- Throws out one end of a wooden cover panel when its catch is released, so that fingers can take hold.
- Datum: the line about which the panel swings, 5.5 mm in from its other end.
- Panel: a pocket 10 mm wide and 2 mm deep runs from 260 to 347 mm from the datum. The spring is mounted in it.
- Opposite: a fixed flat rail, 0.5 mm from the panel's face when latched. The panel can be pushed right against it.
- Motion: the panel must swing 1.6 degrees, about 9.7 mm at the pocket's far end.
- Force when latched: 5 to 8 N. More would make the catch stiff.
- Dry indoor use, a few times a week.
- 120 a year.

A leaf suits a pocket that is long and only 2 mm deep; a coil with 10 mm of travel would not fit. It is hard spring steel strip, 0.46 x 8 mm, cut, deburred, bent and blackened.

A flat root 18 mm long has two 1.9 mm holes for small round-head screws, whose heads stay inside the pocket. The bend has a 2 mm inside radius, over four thicknesses, so the hard strip does not crack.

The arm is 65 mm long. It is drawn as it sits when latched, at 1.8 degrees, and is formed 11 degrees further. Free, its tip then reaches 65 x sin 12.8° = 14.4 mm from the pocket floor, against the 12.2 mm that the full swing needs.

Latched, it should press with about 6.4 N, some 29 mm from the bend: 186 N·mm / 0.28 mm³ = 660 MPa. With the panel pushed right against the rail, the stress rises to an estimated 845 MPa. Force and stress are to be tested.

The arm's free end stands out about 18.5 mm from the panel's thrown-out end, just where fingers reach behind it, and square corners in hard strip this thin can cut them. Its two corners are therefore rounded to 2 mm, and all edges are deburred.

CAD program (FreeCAD, mm):

```python
"""Ejector spring, drawn as it sits when latched.

The origin is on the pocket's floor, midway across it, where the bend starts: 280 mm from the panel's datum.
x runs along the pocket, away from the datum, and z towards the rail.
"""

from math import asin, cos, sin
import FreeCAD as App
import Part
from FreeCAD import Vector

PLAY = 0.5
EJECTOR_T, EJECTOR_W, EJECTOR_ROOT, EJECTOR_ARM, EJECTOR_R, EJECTOR_SUNK = 0.46, 8, 18, 65, 2, 2
EJECTOR_ANGLE = asin((EJECTOR_SUNK + PLAY - EJECTOR_T) / EJECTOR_ARM)  # radians
EJECTOR_SCREWS = [(-15, 0), (-6, 0)]
SMALL_HOLE = 1.9
TIP_R = 2  # corners of the free end, where fingers reach


def bend(r, angle, along=0):
    """A point (x, z) on the bend at radius r, or further along its tangent."""
    return Vector(
        r * sin(angle) + along * cos(angle),
        0,
        EJECTOR_T + EJECTOR_R - r * cos(angle) + along * sin(angle),
    )


inner, outer = EJECTOR_R, EJECTOR_R + EJECTOR_T

# the strip's side view: flat root, short bend, straight arm
bottom, top = Vector(0, 0, 0), Vector(0, 0, EJECTOR_T)
root = Part.makePolygon([top, Vector(-EJECTOR_ROOT, 0, EJECTOR_T), Vector(-EJECTOR_ROOT, 0, 0), bottom])
outer_bend = Part.Arc(bottom, bend(outer, EJECTOR_ANGLE / 2), bend(outer, EJECTOR_ANGLE)).toShape()
arm = Part.makePolygon([
    bend(outer, EJECTOR_ANGLE),
    bend(outer, EJECTOR_ANGLE, EJECTOR_ARM),
    bend(inner, EJECTOR_ANGLE, EJECTOR_ARM),
    bend(inner, EJECTOR_ANGLE),
])
inner_bend = Part.Arc(bend(inner, EJECTOR_ANGLE), bend(inner, EJECTOR_ANGLE / 2), top).toShape()
side = Part.Face(Part.Wire(root.Edges + [outer_bend] + arm.Edges + [inner_bend]))
strip = side.extrude(Vector(0, EJECTOR_W, 0)).translated(Vector(0, -EJECTOR_W / 2, 0))

screws = [Part.makeCylinder(SMALL_HOLE / 2, EJECTOR_T, Vector(x, y, 0)) for x, y in EJECTOR_SCREWS]

# all edges are also deburred
result = strip.cut(screws)
corners = [
    e for e in result.Edges
    if e.CenterOfMass.x > EJECTOR_ARM - TIP_R and abs(e.CenterOfMass.y) > EJECTOR_W / 4
]
result = result.makeFillet(TIP_R, corners)
Part.show(result)
```
